Four power devices in a mains supply give off about 37 W, and this part takes it to an aluminium case wall and to air moving along y. Measure from its lower front corner at the wall: y along, z up, mm. The devices, 15.9 wide, stand from z 1.5 to 22.5 at y 12.5, 40.5, 69 and 93, on an insulating pad that reaches z 27. Clamp screws, M3, come from the device side at y/z 26.5/12 and 81/15. Three M3 screws come through the wall at 31/13.2, 52.4/13.2 and 81/10.4 and enter 4.5 mm; they mustn't touch the pad. A thermal switch, 7.3 x 20 x 3.8, has to sit close above the devices at y 81. The case's cover rests at z 41.5. Other parts begin 18.5 mm from the wall. Yearly need: 50,000.

A constant section does every job here, so the part is sawn from a 6063-T6 aluminium extrusion, which conducts well and comes with its fins.

The back plate is 5 mm thick. The wall screws enter 4.5 mm, so they end 0.5 mm short of the pad; a 4 mm plate would let them through. A length of 105 mm backs all four devices, with 4 mm or more to spare at each end.

Three fins, 10 mm long and 2 mm thick, lie along the air's way above the pad and reach 15 mm from the wall. Their 6 mm pitch leaves 4 mm gaps, and the lowest gap takes the 3.8 mm switch. The top fin is level with the plate's edge at z 41.5, where the cover rests.

All five holes are the same M3 through thread, countersunk to 4 mm from the wall side, so one jig drills and taps them and no burr holds the plate off the wall.

The part in CadQuery (millimetres):

```python
"""Heat spreader."""

import cadquery as cq

M3 = 3
SCREW_Z = 27.2
SPREADER_SCREWS = [(112, SCREW_Z), (133.4, SCREW_Z), (162, 24.4)]
HEM_Z = 55.5
SPREADER_T, SPREADER_Y, SPREADER_Z, SPREADER_L, SPREADER_SINK = 5, 81, 14, 105, 4
SPREADER_H, FINS, FIN_PITCH, FIN_L, FIN_T, FIN_R = HEM_Z - SPREADER_Z, 3, 6, 10, 2, 0.5       # the fins lie along the air's way
CLAMP_SCREWS = [(162, 29), (107.5, 26)]


def finned_body():
    body = cq.Workplane("XY").box(SPREADER_T, SPREADER_L, SPREADER_H, centered=False)
    for k in range(FINS):
        fin = (
            cq.Workplane("XY", origin=(SPREADER_T, 0, SPREADER_H - k * FIN_PITCH - FIN_T))
            .box(FIN_L, SPREADER_L, FIN_T, centered=False)
        )
        body = body.union(fin)
    return body.edges("|Y").fillet(FIN_R)


def on_spreader(places):
    """Places on the long wall, measured from the spreader's lower front corner."""
    return [(y - SPREADER_Y, z - SPREADER_Z) for y, z in places]


result = (
    finned_body()
    .copyWorkplane(cq.Workplane("ZY"))
    .pushPoints([(z, y) for y, z in on_spreader(SPREADER_SCREWS + CLAMP_SCREWS)])
    .cskHole(M3, SPREADER_SINK, 90, depth=SPREADER_T)
)
```
